An aircraft's battery is pushed into its bay by hand, half blind, and has to end up in the middle. One guide stands at each side of the pack. The datum is the centre of the deck's top face, with u along the pack and v towards the guide.

- The pack is 50 mm wide and 23 mm high, and enters from either end.
- The deck is 3 mm thick, with 3.2 mm holes at (0, 32) and (±12, 32).
- An M3 bolt, which holds a camera underneath, comes up through the middle hole. Its nut, 5.5 mm across flats, can't be reached with a spanner.
- Driver holes of 6.5 mm at (±21.2, 21.2) and (±29, 29) stay open.
- In a hard landing the pack pushes sideways with its own weight, 4 N.

Quantity: 200 a year.

Two jobs meet here: steering the pack, and holding a nut that no spanner reaches. Printed PA12 joins them in one small piece.

The fence is 8 mm high and, in its middle, 1.6 mm thick. Its middle stands at v = 25.5, so the pair leaves 51 mm for a 50 mm pack. Towards each end it slopes back by 7.5 mm over 14 mm, which catches a pack that comes in crooked from either side. A length of 48 mm stops short of the outer driver holes.

A 1 mm floor ties the fence to a boss with a hexagonal pocket, 5.8 mm across flats, which keeps the nut from turning. The camera's bolt thus clamps the guide as well.

Two pegs of 2.9 mm, 2.5 mm long, enter the outer deck holes without reaching through. They stop the guide from twisting when the pack pushes it.

The part in CadQuery (millimetres):

```python
"""Battery guide. A fence with a ramp at each end. It stands on two pegs, and traps the nut of the camera cradle's bolt."""

import math

import cadquery as cq

M3_CLEAR = 3.2
TRAY_T = 3  # thickness of the battery deck
BATTERY = (150, 50, 23)
GUIDE_GAP, GUIDE_FLAT, GUIDE_L, GUIDE_FLARE = BATTERY[1] + 1, 20, 48, 7.5  # two fences steer the pack to the middle
GUIDE_H, GUIDE_WALL, GUIDE_FLOOR, GUIDE_PEGS = 8, 1.6, 1, (-12, 12)
CRADLE_SCREW = 32

face, back = GUIDE_GAP / 2, CRADLE_SCREW + 4.5
fence = [(-GUIDE_L / 2, face + GUIDE_FLARE), (-GUIDE_FLAT / 2, face), (GUIDE_FLAT / 2, face), (GUIDE_L / 2, face + GUIDE_FLARE)]

floor = cq.Workplane("XY").polyline([*fence, (GUIDE_L / 2, back), (-GUIDE_L / 2, back)]).close().extrude(GUIDE_FLOOR)
wall = (
    cq.Workplane("XY")
    .polyline([*fence, *[(u, v + GUIDE_WALL) for u, v in fence[::-1]]])
    .close()
    .extrude(GUIDE_H)
    .edges("|Z")
    .edges("not(<X or >X)")
    .fillet(6)
)

screw = cq.Workplane("XY", origin=(0, CRADLE_SCREW, 0))
boss = screw.circle(4.4).extrude(GUIDE_FLOOR + 2.5)
hole = screw.circle(M3_CLEAR / 2 + 0.1).extrude(GUIDE_H)
nut = screw.workplane(offset=GUIDE_FLOOR).polygon(6, 2 * 2.9 / math.cos(math.pi / 6)).extrude(GUIDE_H)
pegs = (
    cq.Workplane("XY")
    .pushPoints([(u, CRADLE_SCREW) for u in GUIDE_PEGS])
    .circle(M3_CLEAR / 2 - 0.15)
    .extrude(-(TRAY_T - 0.5))
)

guide = floor.union(wall).union(boss).cut(hole).cut(nut).union(pegs)
guide = guide.faces("<Z").edges().chamfer(0.4)

result = guide
```
